Round the hot block of a thermal cycler, a pan has to catch spills and keep damp from the electronics beneath; 3,000 are made a year. From the block's centre and the heat sink's top face, it meets M3 threads in the sink at x = ±50, y = ±66 mm, under 7 mm holes in a circuit board that lies at 1 to 3 mm; a clamp plate of 149 × 108 mm, up to 16.6 mm, which it must not load; a rubber seal on that plate with a flange of 115.6 × 81.2 × 1.2 mm and a wall that needs an opening of 109.6 × 75.2 mm; and a housing floor at 19.85 mm with a 155 × 111 mm window. Foam 2 mm thick seals it to the board at a 1.4 mm gap and to the floor at 1.25 mm, a steel frame at 18 to 20 mm leaves 166 × 122 mm, and the lid's 144 × 104 mm skirt presses on it with about 20 N; the block reaches 99 °C and is wiped with ethanol.

The two foam gaskets only work if the pan's height is right, so it stands on the sink and not on the soft parts. Four legs 4.4 mm long pass through the board's holes: 1 mm of space, 2 mm of board and the 1.4 mm gap. M3 screws through the ears hold it there.

I mould it in PPS with 40% glass, because it lies next to a 99 °C block and is wiped with ethanol.

The pan is an upturned tray of 162 × 118 mm with walls of about 2.5 mm. They enclose the stack and carry a gasket at each end. The floor is 1.8 mm thick and stays 0.2 mm above the clamp plate, so it takes no clamp force.

The opening of 109.6 × 75.2 mm squeezes the seal's wall, and a recess below takes its flange. Round the opening the floor rises by 1.2 mm with sloping sides. That leaves 2 mm of plastic over the recess and leads water away from the seal. Outside it a flat ring receives the lid's skirt. There is no drain, so spills are wiped out.

The part in build123d (millimetres):

```python
"""Drip pan. The floor of a basin that is sealed to block and shell; its raised middle sheds condensate from the block's seal.
x and y start at the block's centre; the heat sink's top face, on which the legs stand, is at z = 183."""

from math import radians, tan
from build123d import *

Z = Vector(0, 0, 1)
CUT = Mode.SUBTRACT
STAND = (Align.CENTER, Align.CENTER, Align.MIN)


def both(*points):
    """The points and their mirror images across the product's middle."""
    return [(side * p[0], *p[1:]) for p in points for side in (1, -1)]


def corners(x, y, z, middle=0):
    return both((x, middle - y, z), (x, middle + y, z))


WALL = 3
POWER_PCB = 2
TROUGH_Z = 206
SINK_Z = 183
SEAT_Z = 187
PAD, PELTIER = 0.2, (16, 80, 3.6)
SEGMENT_Z = SEAT_Z + PELTIER[2] + 2 * PAD
SEGMENT = (16.4, 72, 13)
TOE = (82, 3)
PITCH = 9
ZONES = [2 * PITCH * (k - 2.5) for k in range(6)]
BLOCK_TOP = SEGMENT_Z + SEGMENT[2]
TOE_TOP, BEAD, RETAINER_T, CLAMP_PLATE = SEGMENT_Z + TOE[1], 0.4, 1.2, (149, 108, 4)
CLAMP_Z = TOE_TOP + BEAD + RETAINER_T
SPACER = (5, 3.2, 1)
SEAL_W = 1.6
SEAL_FLANGE = 1.2
GASKET_GAP = 1.4
MODULE_BOARD_Z, SEAL_Z = SINK_Z + SPACER[2], CLAMP_Z + CLAMP_PLATE[2]
MODULE_TOP = MODULE_BOARD_Z + POWER_PCB
PAN, PAN_Z, PAN_FLOOR, PAN_TOP, EAR_T = (81, 59), MODULE_TOP + GASKET_GAP, SEAL_Z + 0.2, TROUGH_Z - WALL - GASKET_GAP, 3
PAN_SCREWS = corners(50, 66, 0)


def on(points, way=Z):
    return Locations(*[Plane(p, z_dir=way).location for p in points])


def peg(points, way, d, length, draft=0, mode=Mode.ADD):
    with on(points, way):
        if draft:
            Cone(d / 2, d / 2 - length * tan(radians(draft)), length, align=STAND, mode=mode)
        else:
            Cylinder(d / 2, length, align=STAND, mode=mode)


def bore(points, way, d, depth, draft=0):
    peg(points, way, d, depth, draft, CUT)


def pad(plane, spots, w, h, r, depth, draft=0, mode=Mode.ADD):
    """Rounded rectangles, extruded from a plane."""
    with BuildSketch(plane) as sketch, Locations(*spots):
        RectangleRounded(w, h, r) if r else Rectangle(w, h)
    extrude(sketch.sketch, depth, taper=draft, mode=mode)


def level(z):
    return Plane.XY.offset(z)


def at_z(points, z, dy=0):
    return [(p[0], p[1] + dy, z) for p in points]


BLOCK_W = 2 * ZONES[-1] + SEGMENT[0]
SEAL_BAND = (BLOCK_W + 2 * SEAL_W, SEGMENT[1] + 2 * SEAL_W)

w, h = 2 * PAN[0], 2 * PAN[1]
with BuildPart() as part:
    pad(level(PAN_Z), [(0, 0)], w, h, 6, PAN_TOP - PAN_Z, 1)
    pad(level(PAN_TOP), [(0, 0)], *(size + 12 for size in SEAL_BAND), 5, SEAL_FLANGE, 30)
    pad(level(PAN_Z), [(0, 0)], w - 5, h - 5, 3.5, PAN_FLOOR - PAN_Z, 1.5, CUT)
    pad(level(SEAL_Z), [(0, 0)], *(size + 7 for size in SEAL_BAND), 2.5, SEAL_FLANGE, mode=CUT)
    pad(level(SEAL_Z), [(0, 0)], *SEAL_BAND, 1, BLOCK_TOP - SEAL_Z, mode=CUT)
    pad(level(PAN_Z), [(x, y * 0.985) for x, y, _ in PAN_SCREWS], 18, 15.5, 2, EAR_T)
    peg(at_z(PAN_SCREWS, PAN_Z), -Z, 6.6, PAN_Z - SINK_Z, 1)
    bore(at_z(PAN_SCREWS, SINK_Z), Z, 3.5, PAN_Z + EAR_T - SINK_Z, 0.5)

result = part.part
```
